In the oil of a robot's wrist, this hollow gear turns a drive of up to 7.1 N m at 3,000 rpm through 90°, one to one, into a mitre wheel with 24 teeth, module 2.5, face 8. Measured from the point where the axes cross, it runs in two 25 x 37 x 7 bearings at 40 and 59, held by a snap ring at 66, with a 25 mm lip seal at 69 to 76, and enters a drive tube's socket, module 1 with 20 teeth, from 101 to 127, by a spline 16 long that ends at 126. A second shaft turns inside it, in a 17 x 26 x 5 bearing at 26 and a 12 x 21 x 5 bearing at 80, with a 19 mm seal behind; 1,500 a year.

Both sets of bearings leave little metal: between the 25 mm seats outside and the 21 mm bore the wall is 2. This is enough. At the spline's run-out, 17.4 over a 13 mm bore, 7.1 N m gives a shear stress of 7,100 × 8.7 / 6,200 = 10 MPa.

Teeth, sleeve and spline are one piece, so no joint adds run-out to the mesh. The blank is turned from 16MnCr5, the teeth are milled and the spline is hobbed. Teeth and journal are case-hardened, the journal because the seal's lip runs on it. The bearing seats are then ground.

The teeth are straight, with flanks that fall away by 0.02 toward both ends, so a small misalignment doesn't load a corner. They are lapped with their wheel. A 3 mm chamfer on the spline's nose leads it into the tube.

The part in CadQuery (millimetres):

```python
"""A5 pinion."""

import math
import cadquery as cq


def polar(radius, angle):
    return radius * math.cos(math.radians(angle)), radius * math.sin(math.radians(angle))


TIGHT = 0.01  # interference of a pressed bearing ring, as k5 or M5 give it
SNAP_RINGS = {"Shaft circlip": (25, 24.2, 1.2)}  # seat, root, thickness


def ring_groove(name, z):
    """Seat, root and the two flanks of the groove for a snap ring that begins at z."""
    seat, root, thickness = SNAP_RINGS[name]
    return seat, root, z, z + thickness + 0.1


BEARING = {"6805": (25, 37, 7)}
MITRE_MODULE = 2.5
LARGE_MITRE = 24
MITRE_FACE = 8
MITRE_BACKLASH = 0.2
ADDENDUM, DEDENDUM, FLANK_DEPTH = 0.85, 1.2, 0.8  # in modules
MITRE_CROWN = 0.02  # by this each flank falls away toward toe and heel
SPLINE_MODULE, SPLINE_TEETH = 1, 20
SPLINE_RELIEF = 17.4  # diameter of the hob's run-out
SPLINE_NOSE = 3  # the chamfer that leads it into its socket
SPLINE_LENGTH = 16
HOB_RUN_OUT = 10
PINION_BEARING = 40
BEARING_SPAN = 19
A6_PINION_BEARING = 26
STEM_BEARING = 80
A5_PINION_END = 126
A5_PINION_SHOULDER = A5_PINION_END - SPLINE_LENGTH - HOB_RUN_OUT
PINION_SEAL = 76
CLIP_PLANE = BEARING_SPAN + BEARING["6805"][2]


def groove(seat, root, z0, z1):
    """The ring that a groove takes off a shaft."""
    return cq.Workplane("XY", origin=(0, 0, z0)).circle((seat + 1) / 2).circle(root / 2).extrude(z1 - z0)


def involute(radius, pitch_radius):
    """The angle by which a 20 degree flank at this radius has left its place on the pitch circle."""
    pressure = math.radians(20)
    angle = math.acos(min(pitch_radius * math.cos(pressure) / radius, 1))
    return math.tan(angle) - angle - math.tan(pressure) + pressure


def spline_outline(module, teeth):
    """An involute spline."""
    pitch_radius = module * teeth / 2
    radii = [pitch_radius + h * module for h in (-1.25, -0.5, 0.2, 1)]
    flank = [(r, math.degrees(math.pi / 2 / teeth - involute(r, pitch_radius))) for r in radii]
    return [polar(r, k * 360 / teeth + side * a) for k in range(teeth) for side in (-1, 1) for r, a in flank[::-side]]


def mitre_rim(teeth):
    """Corners of a mitre gear's toothed rim as (diameter, z from the apex): toe root, toe tip, heel tip, heel root."""
    radius = MITRE_MODULE * teeth / 2
    toe = 1 - MITRE_FACE / (radius * math.sqrt(2))
    tip, root = (h * MITRE_MODULE / math.sqrt(2) for h in (ADDENDUM, -DEDENDUM - 0.2))
    return [(round(2 * (radius + h) * share, 2), round((radius - h) * share, 2)) for h, share in ((root, toe), (tip, toe), (tip, 1), (root, 1))]


def mitre_gap(teeth):
    """The tooth gap that lies on +x, with involute flanks and a round root: its sections beyond the toe, in the middle and beyond the heel."""
    d = MITRE_MODULE * teeth
    cone, sections = d / math.sqrt(2), []
    for place in (-1.5, 0, 1.5):  # in half face widths
        share = 1 + (place - 1) * MITRE_FACE / 2 / cone
        room = MITRE_BACKLASH / 4 + MITRE_CROWN * place ** 2 / share

        def spot(height, side):
            r = cone + height * MITRE_MODULE
            angle = side * (math.pi / 2 / teeth + math.sqrt(2) * (involute(r, cone) + room / r))
            ray = cq.Vector(*polar(r / math.sqrt(2), math.degrees(angle)), d - r / math.sqrt(2))
            return ray * (d * share / (ray.x + ray.z))

        left, right = (cq.Edge.makeSpline([spot(k / 4 - FLANK_DEPTH, side) for k in range(9)]) for side in (-1, 1))
        root = cq.Edge.makeSpline(
            [left.startPoint(), spot(-DEDENDUM, 0), right.startPoint()],
            tangents=[left.tangentAt(0) * -1, right.tangentAt(0)],
            scale=False,
        )
        top = cq.Edge.makeLine(right.endPoint(), left.endPoint())
        sections.append(cq.Wire.assembleEdges([root, right, top, left]))
    return sections


def mitre_teeth(teeth, phase):
    """The gaps between the teeth; phase is in pitches."""
    gap = cq.Solid.makeLoft(mitre_gap(teeth))
    return cq.Workplane("XY").polarArray(0, phase * 360 / teeth, 360, teeth).eachpoint(lambda loc: gap.moved(loc))


def mitre_blank(teeth, bore_d, rest):
    rim = mitre_rim(teeth)
    return [(bore_d, rim[0][1]), *rim, (rest[0][0], rim[3][1]), *rest]


# corners as (diameter, z)
A5_PINION = mitre_blank(LARGE_MITRE, 26 - TIGHT, [
    (32, 37.5), (28.5, 37.5), (28.5, PINION_BEARING), (25 + TIGHT, PINION_BEARING),
    (25 + TIGHT, PINION_SEAL + 1), (24.6, PINION_SEAL + 2),
    (24.6, A5_PINION_SHOULDER), (22, A5_PINION_SHOULDER),
    (22, A5_PINION_END - SPLINE_NOSE), (22 - 2 * SPLINE_NOSE, A5_PINION_END),
    (13, A5_PINION_END), (13, STEM_BEARING + 10),
    (19, STEM_BEARING + 10), (19, STEM_BEARING + 5), (21, STEM_BEARING + 5),
    (21, A6_PINION_BEARING + 5), (26 - TIGHT, A6_PINION_BEARING + 5),
])
PINION_GROOVE = ring_groove("Shaft circlip", PINION_BEARING + CLIP_PLANE)
A5_PINION_RELIEF = (SPLINE_MODULE * (SPLINE_TEETH + 2), SPLINE_RELIEF, A5_PINION_SHOULDER, A5_PINION_END - SPLINE_LENGTH)


def spline_gaps(module, teeth, z0, z1):
    return (
        cq.Workplane("XY", origin=(0, 0, z0))
        .circle(module * (teeth + 4) / 2)
        .polyline(spline_outline(module, teeth)).close()
        .extrude(z1 - z0)
    )


result = (
    cq.Workplane("XZ")
    .polyline([(d / 2, z) for d, z in A5_PINION]).close()
    .revolve(360, (0, 0), (0, 1))
    .cut(mitre_teeth(LARGE_MITRE, 0.5))
    .cut(groove(*PINION_GROOVE))
    .cut(groove(*A5_PINION_RELIEF))
    .cut(spline_gaps(SPLINE_MODULE, SPLINE_TEETH, A5_PINION_RELIEF[3], A5_PINION_END))
)
```
